Under the floor of a 17 kg drone, two upright webs join floor, keel and belly into a beam that takes the push of the catapult. Each stands 17 mm from the centre line, against the keel's edge, and runs 400 mm from the front face of one cross frame to the rear face of another. With the datum at its rear end under the floor, the belly's inside lies about 17 mm down there and 23 mm down further forward. Two 20 mm straps round the floor cross it at 188 and 296 mm. Launch pins below press up and down on the beam with an estimated 0.6 kN, shared by both webs. 80 webs a year.

A web in shear wants little thickness but long glue lines. I cut it by laser from 6 mm plywood, the same sheet as the frames, and varnish it against fuel. With half of 0.6 kN on its lowest end, the shear stress is 1.5 × 300 / (6 × 17) = 4.4 MPa.

The lower edge is a smooth curve that follows the belly, so the web is bonded along its whole length. The upper edge is straight and carries the floor.

At each end a tenon, 6 mm long and 10 mm high, enters the cross frame. It sets the web's place while the glue cures.

Two notches in the upper edge, 24 mm long and 2.5 mm deep, let the straps pass under the floor without lifting it off the web. The piece is flat and the same on both faces, so one shape serves left and right.

The model, in CadQuery:

```python
"""Keel web. Drawn flat: u forward, v up. The brief's datum, the rear end under the floor, lies at u = -28, v = -108. It fills the room between belly and floor, but for the tank's straps."""

import cadquery as cq

HULL_ROWS = [  # y, half width, bottom, top
    (-996, 2, -21, -17), (-985, 9, -27, -13), (-950, 18, -36, -7), (-875, 27, -46, 0), (-800, 33, -54, 7), (-625, 43, -73, 17), (-415, 55, -93, 25), (-235, 65, -110, 32), (-50, 74, -127, 38),
    (100, 78, -134, 46), (230, 80, -134, 61), (370, 80, -134, 65), (500, 78, -122, 66), (615, 73, -98, 64), (680, 66, -81, 60), (694, 63, -75, 57), (702, 55, -64, 50)]
SHELL_WALL = 2.25
BOND = 0.1
FIT = 0.06
PLY = 6
FRONT_FORMER = 378
WING_FORMER = -28
FLOOR_Z = -102
KEEL_W = 34
WEB_TENON = 10
TANK_STRAPS = (160, 268)


def hull_row(y):
    """Half width, bottom and top at y, on curves through the rows that never overshoot them."""
    ys = [row[0] for row in HULL_ROWS]
    k = min(max(sum(v <= y for v in ys) - 1, 0), len(ys) - 2)
    h, t = ys[k + 1] - ys[k], (y - ys[k]) / (ys[k + 1] - ys[k])
    sizes = []
    for i in (1, 2, 3):
        rates = [(b[i] - a[i]) / (b[0] - a[0]) for a, b in zip(HULL_ROWS, HULL_ROWS[1:])]
        slopes = [rates[0], *(2 * p * q / (p + q) if p * q > 0 else 0 for p, q in zip(rates, rates[1:])), rates[-1]]
        sizes.append((1 + 2 * t) * (1 - t) ** 2 * HULL_ROWS[k][i] + t * t * (3 - 2 * t) * HULL_ROWS[k + 1][i] + h * t * (1 - t) * ((1 - t) * slopes[k] - t * slopes[k + 1]))
    return sizes


def hull_curves(row, inset):
    """Control points (x, z) of the round back and the square belly on the right side."""
    w, low, top = row
    mid = 0.42 * low + 0.58 * top
    side, even = w - inset, 0.55 * inset  # keeps the wall even round the corners
    back = [(0, top - inset), (0.6 * w - even, top - inset), (side, mid + 0.6 * (top - mid) - even), (side, mid)]
    return [back, [(side, mid), (side, mid + 0.85 * (low - mid) + even), (0.85 * w - even, low + inset), (0, low + inset)]]


def stations(start, end, step=30):
    count = max(round((end - start) / step), 3)
    return [start + (end - start) * k / count for k in range(count + 1)]


def curve_from(points, u):
    """Control points of a Bezier curve from u on."""
    points, rest = [cq.Vector(p) for p in points], []
    while points:
        rest.append(points[-1])
        points = [a + (b - a) * u for a, b in zip(points, points[1:])]
    return rest[::-1]


def hull_height(y, x, inset=0.0, belly=False):
    back, under = hull_curves(hull_row(y), inset)
    curve, low, high = under[::-1] if belly else back, 0, 1
    for _ in range(24):
        u = (low + high) / 2
        low, high = (u, high) if curve_from(curve, u)[0].x < abs(x) else (low, u)
    return curve_from(curve, low)[0].y


WEB_X = KEEL_W / 2 + BOND

rear, front, top = WING_FORMER, FRONT_FORMER - PLY, FLOOR_Z - PLY
belly = [(y, hull_height(y, WEB_X + PLY, SHELL_WALL + FIT, True)) for y in stations(rear, front, 20)]

web = cq.Workplane("XY").spline(belly).lineTo(front, top).lineTo(rear, top).close().extrude(PLY)
tenons = (
    cq.Workplane("XY")
    .pushPoints([(rear, top - WEB_TENON / 2), (front, top - WEB_TENON / 2)])
    .rect(2 * PLY, WEB_TENON)
    .extrude(PLY)
)
straps = (
    cq.Workplane("XY")
    .pushPoints([(y, top) for y in TANK_STRAPS])
    .rect(24, 5)
    .extrude(PLY)
    .edges("|Z")
    .fillet(2)
)

result = web.union(tenons).cut(straps)
```
